Every branch circuit in our load centre needs its own earth terminal: 54 in all, shared equally by two identical bars, so 12,000 bars a year. The bar connects the wires to the cabinet's steel back wall, which is left bare there.

The wall has two M4 threads on a vertical line, 190.5 mm apart. The side wall is 18 mm from that line. Wires are copper, from 14 to 4 AWG, and come in from the side, parallel to the back wall. Each is clamped from the front by a slotted screw that we already have: thread 6 x 0.75, 11.5 mm long under a head 7.5 mm in diameter. An electrician must be able to reach each screw with the neighbouring wires in place.

The cabinet is rainproof but not dry, and damp air gets in. Terminals may run 50 K above the air.

A bar with 27 cross holes and a clamping screw over each gives every wire its own place. It is sawn from 8 x 12 mm flat bar in 6061-T6, then drilled and tapped, with no special tool. Tin plating keeps oxide from forming under the copper wires and on the face against the steel.

The holes are 6.5 mm, which takes 4 AWG. Their pitch is 9.525 mm, so 2 mm stays free between the 7.5 mm screw heads. Twenty pitches make 190.5 mm, so the two 4.5 mm fixing holes simply take two places in the row: the ninth and the last. With 29 places the bar is 276.7 mm long.

Each wire hole lies 7.3 mm below the front. That leaves 7.3 - 3.25 = 4.05 mm of thread above it, more than five turns. The hole's far side is 10.55 mm deep, within reach of the 11.5 mm screw, so a 14 AWG wire is clamped too.

The part in build123d (millimetres):

```python
"""Ground bar."""

import math
from build123d import *

UP = (0, 0, 1)
DOWN = (0, 0, -1)
RIGHT = (1, 0, 0)
BASED = (Align.CENTER, Align.CENTER, Align.MIN)
CUT = Mode.SUBTRACT
SPACE = 25.4
MODULE = 3 * SPACE
PORT_PITCH, PORT_D, PORT_DEPTH = MODULE / 8, 6.5, 7.3  # 14 to 4 AWG
BAR_END = 5
GROUND_W = 8
GROUND_T = 12
GROUND_PLACES = 29
GROUND_FIXINGS, GROUND_HOLE = (8, 28), 4.5
GROUND_PORTS = [k for k in range(GROUND_PLACES) if k not in GROUND_FIXINGS]
WIRE_SCREW_D = 6


def tan(angle):
    return math.tan(math.radians(angle))


def facing(origin, way, x_dir=None):
    return Plane(origin=origin, z_dir=way, x_dir=x_dir or ((0, 1, 0) if way[0] else (1, 0, 0)))


def outline(points):
    """A flat face through (x, y) or (x, y, corner radius)."""
    points = [tuple(p) for p in points]
    if sum(a[0] * b[1] - a[1] * b[0] for a, b in zip(points, points[1:] + points[:1])) < 0:
        points.reverse()
    with BuildSketch() as face:
        Polygon(*[p[:2] for p in points], align=None)
        for x, y, radius in (p for p in points if len(p) > 2 and p[2]):
            fillet(face.vertices().sort_by_distance((x, y, 0))[0], radius)
    return face.sketch


def oblong(x0, x1, y0, y1, r=0):
    return outline([(x0, y0, r), (x1, y0, r), (x1, y1, r), (x0, y1, r)])


def along_z(face, z0, z1, mode=Mode.ADD, draft=0):
    """Extrudes a face drawn in (x, y); with draft it narrows from z0 to z1."""
    face, way = Pos(0, 0, z0) * face.face(), UP if z1 > z0 else DOWN
    prism = extrude(face if face.normal_at().dot(Vector(way)) > 0 else -face, amount=abs(z1 - z0), mode=Mode.PRIVATE).solid()
    if draft:
        prism = prism.draft(prism.faces().sort_by(Axis.Z)[1:-1], facing((0, 0, z0), way), draft)
    add(prism, mode=mode)


def block(x0, x1, y0, y1, z0, z1, mode=Mode.ADD, draft=0, r=0):
    along_z(oblong(x0, x1, y0, y1, r), z0, z1, mode, draft)


def rounds(places, way, d, length, mode=Mode.ADD, end_d=None):
    """Cylinders, or cones to end_d, from each place along a way."""
    with Locations(*[facing(p, way).location for p in places]):
        if end_d is None:
            Cylinder(d / 2, length, align=BASED, mode=mode)
        else:
            Cone(d / 2, end_d / 2, length, align=BASED, mode=mode)


def pegs(places, d, z0, z1, mode=Mode.ADD, draft=0):
    end_d = d - 2 * abs(z1 - z0) * tan(draft) if draft else None
    rounds([(x, y, z0) for x, y in places], (0, 0, 1 if z1 > z0 else -1), d, abs(z1 - z0), mode, end_d)


def holes(places, d, z0, z1, draft=0):
    pegs(places, d, z0, z1, CUT, draft)


def along_bar(places):
    return [(0, k * PORT_PITCH) for k in places]


def wire_ports(ports, width, top):
    """Cross holes for the wires, each with a tapped hole from the front."""
    rounds([(-width / 2, k * PORT_PITCH, top - PORT_DEPTH) for k in ports], RIGHT, PORT_D, width, CUT)
    holes(along_bar(ports), WIRE_SCREW_D, top, top - PORT_DEPTH)


with BuildPart() as bar:
    block(-GROUND_W / 2, GROUND_W / 2, -BAR_END, (GROUND_PLACES - 1) * PORT_PITCH + BAR_END, 0, GROUND_T)
    wire_ports(GROUND_PORTS, GROUND_W, GROUND_T)
    holes(along_bar(GROUND_FIXINGS), GROUND_HOLE, 0, GROUND_T)

result = bar.part
```
